The drive module of a small vehicle leans against the ends of two plastic cross walls. This piece lies between them and the module's steel side plate, and screws from outboard end in it or bear on it.

Datum: axle height, on the vehicle's middle cross-line; y forward, z up, in mm.

- Gap between side plate and wall ends: 6.
- The walls are 16 thick, centred on y ±16, and reach from z −51.5 to 33.5; only the rear wall's left end stops at z 11.5.
- The side plate's top edge is at z 23.5.
- Two M5 screws at (±14.5, −32.5) arrive through the plate, end 5 mm beyond its face and must be held here, without touching the wall ends behind; together they clamp a block that takes about 1 kN of thrust.
- An M6 screw at (16, 15) passes through into the wall. Its 10 mm head goes through an 11 mm hole in the plate and pulls on this piece with up to 1.9 kN.

Two a year.

The gap fixes the thickness at 6 mm, and that thickness does two jobs. It gives the M5 screws 5 mm of thread, one diameter, with 1 mm left between their tips and the walls, and it carries the M6 head across the plate's 11 mm hole, which 3 mm plate alone would not offer.

The piece is laser-cut from S355 and welded to the side plate. Its holes are drilled and tapped after welding, in line with the plate's own, so weld shrinkage cannot put them out of line.

The outline is a plain rectangle, 62 × 67 mm with 3 mm corners. It runs from y −24, the outer face of one wall, to 38, past the outer face of the other, so both wall ends bear fully across their thickness. Its top is level with the side plate's, and its lower edge lies 11 mm below the M5 holes. The M6 screw has a 6.5 mm clearance hole.

CAD program (OpenSCAD, mm):

```openscad
// Rib pad; the ribs are the vehicle's cross walls.
//
// Drawn flat: x is the vehicle's y, y is its z from axle height, and the thickness runs along z.
// The heights among the constants are above the ground.

$fn = 96;

WHEEL_R = 101.5;
AXLE_Z = WHEEL_R;
PLATE_TOP = 125;
PAD_Y = [-24, 38];    // the module leans on the ribs' ends through a pad
PAD_T = 6;
PAD_BOTTOM = 58;
TIE_Z = 116.5;
FOOT_SCREW_Y = 14.5;
FOOT_SCREW_Z = 69;
RIB_T = 16;
RIB_Y = RIB_T;
SIDES = [-1, 1];
eps = 0.01;

module drill(at, d) {
    translate([at[0], at[1], -eps])
        cylinder(d = d, h = PAD_T + 2 * eps);
}

module rib_pad_outline() {
    translate([PAD_Y[0], PAD_BOTTOM - AXLE_Z])
        offset(r = 3)
            offset(delta = -3)
                square([PAD_Y[1] - PAD_Y[0], PLATE_TOP - PAD_BOTTOM]);
}

module pad() {
    difference() {
        linear_extrude(PAD_T)
            rib_pad_outline();
        for (s = SIDES)
            drill([s * FOOT_SCREW_Y, FOOT_SCREW_Z - AXLE_Z], 5);
        drill([RIB_Y, TIE_Z - AXLE_Z], 6.5);
    }
}

pad();
```
